A light buoy line ties to a steel eye on the back of the robot's mast. Your part goes between eye and mast, and spreads the eye's grip over the thin mast wall.

The mast is square aluminium tube, 30 mm wide with 3 mm walls. Measured up from an M6 bolt hole in it, the eye's two legs pass through at 115 and 185 mm. They are 8 mm threaded rod, with nuts behind your part and in front of the mast. The rod across the back of the eye's loop has its centreline 57 mm behind the mast's rear face, and a line with its knot needs 25 mm of free depth inside it.

The line pulls with up to 100 N. Expect salt water, sun and sand. We build 12 a year.

With 100 N on the line, strength hardly matters; bearing area and corrosion do. A plain acetal bar the width of the mast covers all three holes and keeps the nuts behind it off the aluminium. Acetal takes up little water, so the block keeps its thickness.

The bar is 220 mm long, from 20 mm below the M6 hole to 15 mm above the upper leg. The M6 bolt holds its lower end against the mast. At 20 mm thick it spreads the nuts' pressure before it reaches the 3 mm wall. It also leaves 57 − 4 − 20 = 33 mm inside the loop, more than the line needs. The nuts take about 9 mm of that at the legs, but the 70 − 15 = 55 mm between them stays clear for the knot.

Holes are 9 mm for the rod and 6.6 mm for the bolt. The corners have a 5 mm radius. The block is milled from black, UV-stabilised bar, because plain acetal chalks and turns brittle in the sun. It needs no finish.

The part in build123d (millimetres):

```python
"""Eye block.

z is the height above the ground, with the M6 hole at 620; x = 0 is the face against the mast, and the block runs back to x = -20.
"""

from build123d import *

CLEAR = {3: 3.4, 4: 4.5, 5: 5.5, 6: 6.6, 8: 9, 10: 11, 12: 13.5}
MAST_W = 30
EYE_Z = (735, 805)
EYE_ROD = 8
EYE_BLOCK, EYE_BLOCK_T, EYE_BLOCK_BOLT = (600, 820), 20, 620
DOWN = (Align.CENTER, Align.CENTER, Align.MAX)
X = Vector(1, 0, 0)
Z = Vector(0, 0, 1)


def facing(at, way, x=None):
    return Location(Plane(at, x_dir=x, z_dir=way))


def drill(places, d, depth):
    with Locations(*places):
        Cylinder(d / 2, depth, align=DOWN, mode=Mode.SUBTRACT)


def panel(x0, x1, y0, y1, r=0, mode=Mode.ADD):
    with Locations(((x0 + x1) / 2, (y0 + y1) / 2)):
        RectangleRounded(x1 - x0, y1 - y0, r, mode=mode) if r else Rectangle(x1 - x0, y1 - y0, mode=mode)


with BuildPart() as block:
    with BuildSketch(Plane.YZ):
        panel(-MAST_W / 2, MAST_W / 2, *EYE_BLOCK, 5)
    extrude(amount=-EYE_BLOCK_T)
    drill([facing(Z * z, X) for z in EYE_Z], CLEAR[EYE_ROD], EYE_BLOCK_T)
    drill([facing(Z * EYE_BLOCK_BOLT, X)], CLEAR[6], EYE_BLOCK_T)

result = block.part
```
